- Closes the back of a robot arm's motor joint, and is removed to reach the plugs inside.
- Mates with a round opening of 76 mm bore. The face round it has three M2.5 threads, 7 mm deep, on an 81 mm circle. On the arm the barrel is 88 mm outside.
- Electronics inside a 66 mm circle reach to 0.4 mm below that face.
- In one of its places only 10 mm is free outside the face.
- No load beyond knocks and handling.
- Rain and dust, IP54; it must seal again after each opening.
- 180 a year.

The plugs end just under the opening, so the cap can't fill the bore. I turn it from 6061 as a flat lid, 2.5 mm thick and 88 mm across, with a hollow ring behind it. The ring enters the bore by 5 mm and is 69 mm inside, which leaves the electronics free.

A groove in the ring holds an O-ring of 1.5 mm cord. From its floor to the bore is 1.2 mm, a squeeze of a fifth. Sealing on the bore means that three small screws only keep the cap in; a flat gasket would need their clamping force all round.

The screws are countersunk, so nothing stands out to catch. The lid takes only 2.5 of the 10 mm free outside. Anodising protects it outdoors.

A plain lid would leave nothing to draw the cap out by: it lies flush with the barrel, and the O-ring grips the bore. So the lid has two M3 threads right through, opposite each other on the 81 mm circle and each 30° from the nearest screw. Two M3 x 10 screws turned in there press on the face and lift the cap by 7.5 mm, which frees its 5 mm ring. Where only 10 mm is free outside, the joint is lifted away first, which the lid's own screws need too. Both threads lie outside the O-ring, so they let no water in.

The model, in build123d:

```python
"""Joint cap. z = 0 is the face round the opening, and z points out of the joint."""

from functools import cache
from math import cos, hypot, radians, sin
from build123d import *

def toward(point, length, angle):
    """The point that lies so far from another, at that angle."""
    return point[0] + length * cos(radians(angle)), point[1] + length * sin(radians(angle))


def ring(d, count, start=0):
    return [toward((0, 0), d / 2, start + 360 * k / count) for k in range(count)]


CLEAR = {2.5: 2.9, 3: 3.4, 4: 4.5, 5: 5.5, 6: 6.6, 8: 9, 10: 11, 12: 12.5}
SINK = 2.24  # head of an ISO 10642 screw, in thread diameters


class Module:
    """One size of joint. The cap uses only d (the barrel's outside), room (the opening's bore) and cap_screws."""

    def __init__(self, d, band, depth, pilot, cup, cam_end, plate_seal, stator, stack, rotor, brake, room, flange,
                 case_face, case_screw, case_screws, cap_circle, output_screw, output_holes, dowel):
        self.d, self.band, self.depth, self.pilot, self.cup, self.cam_end, self.plate_seal = d, band, depth, pilot, cup, cam_end, plate_seal
        self.stator, self.rotor, self.brake, self.room, self.flange, self.dowel = stator, rotor, brake, room, flange, dowel
        self.case_face, self.case_screw, self.case_screws, self.output_screw, self.output_holes = case_face, case_screw, case_screws, output_screw, output_holes
        self.cap_screws, self.case_dowels = ring(cap_circle, 3, 60), ring(2 * hypot(*case_screws[0]), 2)
        self.stack_z, self.brake_screws, self.lead_hole = (STACK_END - stack, STACK_END), ring(brake - 6, 3, 60), toward((0, 0), brake / 2 + 1.6, 120)


STACK_END = 19.5
LARGE = Module(d=88, band=36, depth=46, pilot=85, cup=62, cam_end=-1, plate_seal=66, stator=68, stack=14, rotor=41, brake=58, room=76, flange=62,
               case_face=48, case_screw=4, case_screws=ring(75, 16, 11.25), cap_circle=81,
               output_screw=8, output_holes=[p for p in ring(42, 8) if abs(p[1]) > 1], dowel=(24, 0))
OUTPUT_PILOT, DOWEL_D, DOWEL_H = (22, 2.5), 4, 4
RECESS, DOWEL_HOLE = (OUTPUT_PILOT[0] + 0.05, OUTPUT_PILOT[1] + 0.5), (DOWEL_D + 0.1, DOWEL_H + 1)
WAY_D = 13
CAP_T = 2.5
CUT = Mode.SUBTRACT
UP = (Align.CENTER, Align.CENTER, Align.MIN)
FLIP = Rot(180, 0, 0)


def above(z, points):
    """Places on a face at height z that looks up."""
    return [Pos(x, y, z) for x, y in points]


def below(z, points):
    return [Pos(x, y, z) * FLIP for x, y in points]


def drill(d, depth, places, proud=0):
    """Flat-bottomed holes into the faces at these places."""
    with Locations(*[at * Pos(0, 0, -depth) for at in places]):
        Cylinder(d / 2, depth + proud, align=UP, mode=CUT)


def countersink(size, depth, places):
    with Locations(*places):
        CounterSinkHole(CLEAR[size] / 2, SINK * size / 2, depth, 90)


def section(outside, inside=(), edge=0.5):
    """Half section of a round piece, from its steps (diameter, from, to). Corners that stand out get a lead-in chamfer."""
    def within(steps, r, z):
        return any(r < d / 2 and z0 < z < z1 for d, z0, z1 in steps)

    def stands_out(v):
        around = [(v.X + a, v.Y + b) for a in (-0.01, 0.01) for b in (-0.01, 0.01)]
        legs = [e.length for e in half.edges() if any((v.center() - w.center()).length < 1e-6 for w in e.vertices())]
        return v.X > 0.01 and min(legs) >= 2.4 * edge and sum(within(outside, *p) and not within(inside, *p) for p in around) == 1

    with BuildSketch(Plane.XZ) as half:
        for steps, mode in ((outside, Mode.ADD), (inside, CUT)):
            for d, z0, z1 in steps:
                with Locations((0, z0)):
                    Rectangle(d / 2, z1 - z0, align=Align.MIN, mode=mode)
        if edge and (corners := [v for v in half.vertices() if stands_out(v)]):
            chamfer(corners, edge)
    return half.sketch


def turn(outside, inside=(), edge=0.5, mode=Mode.ADD):
    revolve(section(outside, inside, edge), Axis.Z, mode=mode)


def groove(inner, outer, z0, z1):
    turn([(outer, z0, z1)], [(inner, z0, z1)], 0, CUT)


CAP_SPIGOT, CAP_GROOVE = 5, (-3.6, -1.6)


@cache
def make_cap(m):
    with BuildPart() as cap:
        turn([(m.d, 0, CAP_T), (m.room - 0.1, -CAP_SPIGOT, 0)], [(m.room - 7, -CAP_SPIGOT, 0)], 0.4)
        groove(m.room - 2.4, m.room, *CAP_GROOVE)
        countersink(2.5, CAP_T, above(CAP_T, m.cap_screws))
        drill(3, CAP_T, above(CAP_T, ring(2 * hypot(*m.cap_screws[0]), 2, 90)))  # M3 threads: screws turned in here lift the cap
    return cap.part


HEAD_ROOM = (13.5, 5)  # counterbore for a low M8 head, DIN 7984


def dowel_place(m):
    return m.dowel[0], -m.dowel[1]


def output_holes(m, at, thickness, sunk=0):
    """What a piece needs that bolts to a joint's output: recess, cable way, dowel hole and screw holes. z of the place points away from the joint."""
    def near(points):
        return [at * place for place in below(0, points)]

    drill(*RECESS, near([(0, 0)]))
    drill(WAY_D, thickness, near([(0, 0)]))
    drill(*DOWEL_HOLE, near([dowel_place(m)]))
    drill(CLEAR[m.output_screw], thickness, near(m.output_holes))
    if sunk:
        drill(HEAD_ROOM[0], sunk, [at * place for place in above(thickness, m.output_holes)])


def case_screw(m):
    """Length of the screws that hold a gear to its housing, and the depth at which their heads bear."""
    return (50, 5.5) if m is LARGE else (16, 4)


result = make_cap(LARGE)
```
